Twelve tablets of up to 22 mm must fall into twelve vessels at the same moment, and this part holds them until then. It lies on a lid plate of 1,066 x 335 mm and moves 30 mm to the right. From the plate's centre, the 26 mm drop holes are at y ±102.5, at x −456 to 304 in steps of 152. Two more at x 456, over vessels that get no tablet, must stay covered. Nuts of 28 mm stand at y ±67.5; between the rows a bar, x ±481 and y ±45, comes down into the part's level. Four removable 10 mm pins with heads, 11 mm high, guide it at x ±250, y −147.5 and 102.5. A motor on a bracket stands at y 143.5, 42 mm wide, from x −28 to the right. The drive's bracket needs two M4 threads at x −100, y 129.5 and 157.5, and a knob needs an M5 thread at x 0, y −150.5. It must draw out to the left past all shafts for washing. 150 a year.

Drawing out to the left past standing shafts means a fork: closed at the left by a 19 mm bridge, open at the right. I cut it by laser from 10 mm acetal, which slides on the lid without grease, washes well and takes threads.

The pockets are 25 mm, for 22 mm tablets, and lie 30 mm left of the drop holes. When shut, 30 − 25.5 = 4.5 mm of lid remains between pocket and hole.

The arms' inner edges stand 2 mm outside the nuts, and the bridge still clears the bar by 3 mm at the end of its stroke. From x −62 the rear arm is cut back to pass the motor.

Slots 40 mm long give the stroke on 10 mm pins and stop it at both ends. The rear ones are 10.4 mm wide and guide; the front ones are 12 mm wide, so the sheet can grow. At 10 mm the part has 1 mm of play under the pins' heads.

CAD program (CadQuery, mm):

```python
"""Dose slide. Its pockets lie one stroke short of the drop holes. It is a fork: with its pins and two thumb screws undone, it draws out to the left for washing. The lid plate's centre lies at x 0, y 182.5"""

import math
import cadquery as cq


def both(a):
    return (-a, a)


def grid(xs, ys):
    return [(x, y) for y in ys for x in xs]


STATION_PITCH, ROW_Y = 152, (115, 250)
MID_Y = sum(ROW_Y) / 2
STATIONS = [(k * STATION_PITCH, y) for k in range(-3, 4) for y in ROW_Y]
STIRRED = 12  # the last two vessels hold replacement medium, enough for thirteen full samplings
DOSE_WAY = (-84, 326)
MANIFOLD_HALF = 481
LID_HALF = 533
LID_DEPTH = 335
DOSE_D = 26
DOSE_OUTWARD = 35
DOSE_TRAVEL = 30
SLIDE_THICKNESS = 10
SLIDE_PIN_D = 10
DROPS = [(x, y - math.copysign(DOSE_OUTWARD, MID_Y - y)) for x, y in STATIONS]
SLIDE_PINS = grid(both(250), (35, DROPS[1][1]))
SLIDE_KNOB = (0, 32)
DOSE_Y = DOSE_WAY[1]
DOSE_NUT_X = -82
BRACKET_HOLES = grid([18], both(14))
SLIDE_WAY, SLIDE_STEP = (ROW_Y[0] - 16, ROW_Y[1] + 16), (-62, DOSE_Y - 23)


def block(xs, ys, zs, r):
    """A block between the limits, its upright edges rounded by r."""
    return (
        cq.Workplane("XY", origin=(sum(xs) / 2, sum(ys) / 2, zs[0]))
        .rect(xs[1] - xs[0], ys[1] - ys[0])
        .extrude(zs[1] - zs[0])
        .edges("|Z")
        .fillet(r)
    )


def dose_bracket_holes(x):
    """The feet of both brackets point to the left."""
    return [(x - dx, DOSE_Y + dy) for dx, dy in BRACKET_HOLES]


def slots(rear):
    return [(x - DOSE_TRAVEL / 2, y) for x, y in SLIDE_PINS if (y > MID_Y) == rear]


slide = (
    block(both(LID_HALF), (MID_Y - LID_DEPTH / 2, MID_Y + LID_DEPTH / 2), (0, SLIDE_THICKNESS), 12)
    .cut(block((-MANIFOLD_HALF - 3 - DOSE_TRAVEL, LID_HALF + 20), SLIDE_WAY, (0, SLIDE_THICKNESS), 8))
    .cut(block((SLIDE_STEP[0], LID_HALF + 20), (SLIDE_STEP[1], DOSE_Y + 60), (0, SLIDE_THICKNESS), 8))  # it passes the motor
)
slide = (
    slide.edges("|Z")
    .edges(">X")
    .filter(lambda e: e.Center().y > SLIDE_WAY[0] - 1)
    .fillet(8)
)

slide = (
    slide.faces(">Z")
    .workplane(origin=(0, 0, 0))
    .pushPoints([(x - DOSE_TRAVEL, y) for x, y in DROPS[:STIRRED]])
    .hole(DOSE_D - 1)
    # the rear slots guide; the front ones leave room for the sheet to grow
    .pushPoints(slots(rear=True))
    .slot2D(DOSE_TRAVEL + SLIDE_PIN_D, SLIDE_PIN_D + 0.4)
    .cutThruAll()
    .pushPoints(slots(rear=False))
    .slot2D(DOSE_TRAVEL + SLIDE_PIN_D, SLIDE_PIN_D + 2)
    .cutThruAll()
    .pushPoints(dose_bracket_holes(DOSE_NUT_X))
    .hole(4)
    .pushPoints([SLIDE_KNOB])
    .hole(5)
)

result = slide
```
